A vehicle's door release lever has to pull a steel latch rod, and this part joins the two. It sits in a plated hole, 6.44 mm in diameter, through the lever's arm, which is about 6.1 mm thick there; it goes in from the outer face and must turn freely, as the arm swings 35 degrees while the rod stays in line. The rod is 4 mm in diameter, and its end is bent square with a 3 mm inside radius and is 16 mm long. That end enters along the hole's axis from the outer face, so the straight part runs parallel to that face. The rod pulls with 40 N, and once it is fitted the joint must resist 50 N along the hole's axis. Fitters connect the rod by hand, without tools, and it must not slide out afterwards. Service is dry, from -30 to +80 °C, and 60,000 are needed a year.

The part must snap in, swivel and grip a rod, so I mould it in acetal, which slides well and stands a short snap strain.

- **Stem:** 6.2 mm, leaving 0.24 mm of play in the hole. Its bore is 4.0 to 4.1 mm within the arm, so the rod does not spread it. The flared mouth seats the bend.
- **Barb:** on a 2.6 mm wide tongue, at right angles to the rod's pull. Entry bends the tongue about 0.7 mm: 1.5 × 1.05 × 0.7 / 7.2² = 2.1 % strain. The rod then fills the bore and the tongue cannot bend back. With all play taken up, 0.66 mm still overlaps: 50 / (2.6 × 0.66) = 29 MPa, against a yield of about 65 at 23 °C but only about 35 at 80 °C. A barb 0.2 mm lower would bear 50 / (2.6 × 0.46) = 42 MPa and hold only about 42 N at 80 °C, 8 N too little. Test it hot.
- **Collar:** bears on the outer face, with about 0.2 mm of end play.
- **Jaw:** a 3.6 mm throat snaps over the rod, and a 3.9 mm seat grips it.

Test the stem's wall at the hole's edge, where the 40 N bends it, and the root of the jaw's leg.

The model, in CadQuery:

```python
"""Rod clip."""

from math import radians, tan
import cadquery as cq

DRAFT, LIMB_DRAFT, RIB_DRAFT, SLIDE_DRAFT = 1.5, 1, 0.5, 0.5
EYE_D = 6.5
ARM_X1 = 24
TIP_X0 = 18
ROD_D, BEND_R = 4, 3  # the door's latch rod, and the inside of its square bend
SEAT_D = ROD_D - 0.1  # the jaw grips the rod
PLAY = 0.15
STEM_D = EYE_D - 0.3  # running fit in the plated eye, also with the rod in
STEM_L = ARM_X1 - TIP_X0 + PLAY
HEAD_L, HEAD_TIP_D = 2.2, 5.6
CLIP_TIP = -STEM_L - HEAD_L
BARB, TONGUE_W = 0.75, 2.6  # the barb stands past the eye on a tongue under the stem, off the line of the rod's pull
SLOT_W, SLOT_Z = 1.6, -1.2  # on each side of the tongue, out through the wall so that no feather edge bears in the eye
COLLAR_R, COLLAR_X, SADDLE_X = 6, 1.2, 3.5
ROOT_R = 0.9  # between stem and leg
JAW_R, JAW_X, JAW_Y = 3.4, 6.8, (10, 18.5)
CLIP_LEG_Z = ROD_D / 2 + 0.1  # the leg lies beside the rod
THROAT, MOUTH_TURN = 0.9 * ROD_D, 15
JAW_CORE = (3, 0.6, 1.3, 3.4)  # (x, z, width, height): a pocket between web and seat

X_AXIS = ((0, 0, 0), (1, 0, 0))


def outline(points, radii):
    """A sketch of a polygon with rounded corners."""
    sketch = cq.Sketch().polygon([*points, points[0]])
    for (x, y), radius in zip(points, radii):
        if radius:
            sketch = sketch.vertices(cq.selectors.NearestToPointSelector((x, y, 0))).fillet(radius).reset()
    return sketch


def rod_seat():
    """The seat for the rod in the jaw, with its throat and lead-in, and the pocket beside it."""
    length = JAW_Y[1] - JAW_Y[0] + 2
    mouth = cq.Workplane("XZ", origin=(JAW_X, JAW_Y[1] + 1, 0)).transformed(rotate=(0, 0, -MOUTH_TURN))
    seat = mouth.circle(SEAT_D / 2).extrude(length)
    throat = (
        mouth.polyline([(THROAT / 2, 0), (-THROAT / 2, 0), (-THROAT / 2, -1.7), (-JAW_R, -5), (JAW_R + 1, -5), (THROAT / 2, -1.7)])
        .close()
        .extrude(length)
    )
    x, z, width, height = JAW_CORE
    pocket = (
        cq.Workplane("XZ", origin=(x, JAW_Y[1] + 1, z))
        .placeSketch(cq.Sketch().rect(width, height).vertices().fillet(0.5).reset())
        .extrude(JAW_Y[1] - JAW_Y[0] - 1, taper=SLIDE_DRAFT)
    )
    return seat.union(throat).union(pocket)


def stem_bore():
    """The bore for the bent end of the rod, which keeps the tongue out. The bend rests in its flared mouth and so sets the depth."""
    tip, mouth = [(x, ROD_D / 2 + (x + STEM_L) * tan(radians(SLIDE_DRAFT))) for x in (CLIP_TIP - 1, JAW_X - ROD_D / 2)]
    core = (
        cq.Workplane("XY")
        .placeSketch(outline([(tip[0], 0), tip, mouth, (mouth[0], COLLAR_R), (JAW_X, COLLAR_R), (JAW_X, 0)], [0, 0, BEND_R, 0, 0, 0]))
        .revolve(360, *X_AXIS)
    )
    return core.cut(cq.Workplane("YZ", origin=(SADDLE_X + 0.1, 0, 0)).circle(COLLAR_R + 1).extrude(JAW_X))


def tongue_slots():
    """The two slots that free the tongue from the stem."""
    length = COLLAR_X - CLIP_TIP + 1
    flare = COLLAR_R * tan(radians(LIMB_DRAFT))  # the slots widen downwards
    x, y = COLLAR_X - 0.15 - length / 2, (TONGUE_W + SLOT_W) / 2
    return (
        cq.Workplane("XY", origin=(0, 0, SLOT_Z - COLLAR_R))
        .pushPoints([(x, -y), (x, y)])
        .placeSketch(cq.Sketch().rect(length + 2 * flare, SLOT_W + 2 * flare).vertices().fillet(0.5 + flare).reset())
        .extrude(COLLAR_R, taper=LIMB_DRAFT)
    )


# Saddle under the bend of the rod; it runs on as a web under the leg
clip = (
    cq.Workplane("XY")
    .polyline([(COLLAR_X, -JAW_R - 1), (SADDLE_X, -JAW_R - 1), (SADDLE_X, JAW_Y[1] + 1), (COLLAR_X, JAW_Y[1] + 1)])
    .close()
    .extrude(JAW_R + 1, both=True, taper=RIB_DRAFT)
)
clip = clip.intersect(
    cq.Workplane("YZ")
    .moveTo(0, -JAW_R)
    .lineTo(JAW_Y[1], -JAW_R)
    .lineTo(JAW_Y[1], JAW_R)
    .lineTo(0, JAW_R)
    .threePointArc((-JAW_R, 0), (0, -JAW_R))
    .close()
    .extrude(JAW_X)
)

# Stem, rounded into the leg
stem = (
    cq.Workplane("XY")
    .placeSketch(outline([(CLIP_TIP, 0), (COLLAR_X + 1, 0), (COLLAR_X + 1, STEM_D / 2), (-STEM_L, STEM_D / 2), (CLIP_TIP, HEAD_TIP_D / 2)],
                         [0, 0, 0, 0, 0.4]))
    .revolve(360, *X_AXIS)
)
x, r = COLLAR_X + 0.1, STEM_D / 2 - 0.05
root = (
    cq.Workplane("XY")
    .transformed(rotate=(-45, 0, 0))
    .placeSketch(outline([(PLAY, 1), (x + 1, 1), (x + 1, r + 1.2), (x, r + 1.2), (x, r), (PLAY, r)], [0, 0, 0, 0, ROOT_R, 0]))
    .revolve(90, *X_AXIS)
)

# Collar, on the side away from the leg
collar = (
    cq.Workplane("XY")
    .transformed(rotate=(90 + DRAFT, 0, 0))
    .placeSketch(outline([(PLAY - 0.05, 1), (SADDLE_X - 0.6, 1), (SADDLE_X - 0.6, JAW_R - 0.1), (COLLAR_X, JAW_R + 0.9),
                          (COLLAR_X - 0.2, COLLAR_R), (PLAY + 0.05, COLLAR_R)], [0, 0, 0, 1, 0.3, 0]))
    .revolve(120, *X_AXIS)
)

# Barb
crest = EYE_D / 2 + BARB
barb = (
    cq.Workplane("XY")
    .transformed(rotate=(-125, 0, 0))
    .polyline([(CLIP_TIP + 0.4, 1), (-STEM_L, 1), (-STEM_L, crest), (-STEM_L - 0.3, crest), (CLIP_TIP + 0.4, HEAD_TIP_D / 2)])
    .close()
    .revolve(70, *X_AXIS)
)

# Leg and jaw
leg = (
    cq.Workplane("XY", origin=(0, 0, CLIP_LEG_Z))
    .placeSketch(outline([(COLLAR_X + 1, 0), (SADDLE_X - 0.4, 0), (JAW_X - 0.9, JAW_Y[0]), (JAW_X, JAW_Y[0]), (JAW_X, JAW_Y[0] + 1),
                          (COLLAR_X + 1, JAW_Y[0] + 1)], [0, 0, 1, 0, 0, 0]))
    .extrude(JAW_R - CLIP_LEG_Z)
)
jaw = (
    cq.Workplane("XZ", origin=(0, JAW_Y[0], 0))
    .moveTo(COLLAR_X + 1, -JAW_R)
    .lineTo(JAW_X, -JAW_R)
    .threePointArc((JAW_X + JAW_R, 0), (JAW_X, JAW_R))
    .lineTo(COLLAR_X + 1, JAW_R)
    .close()
    .extrude(JAW_Y[0] - JAW_Y[1])
)

clip = clip.union(stem).union(root).union(collar).union(barb).union(leg).union(jaw)
result = clip.cut(rod_seat()).cut(stem_bore()).cut(tongue_slots())
```
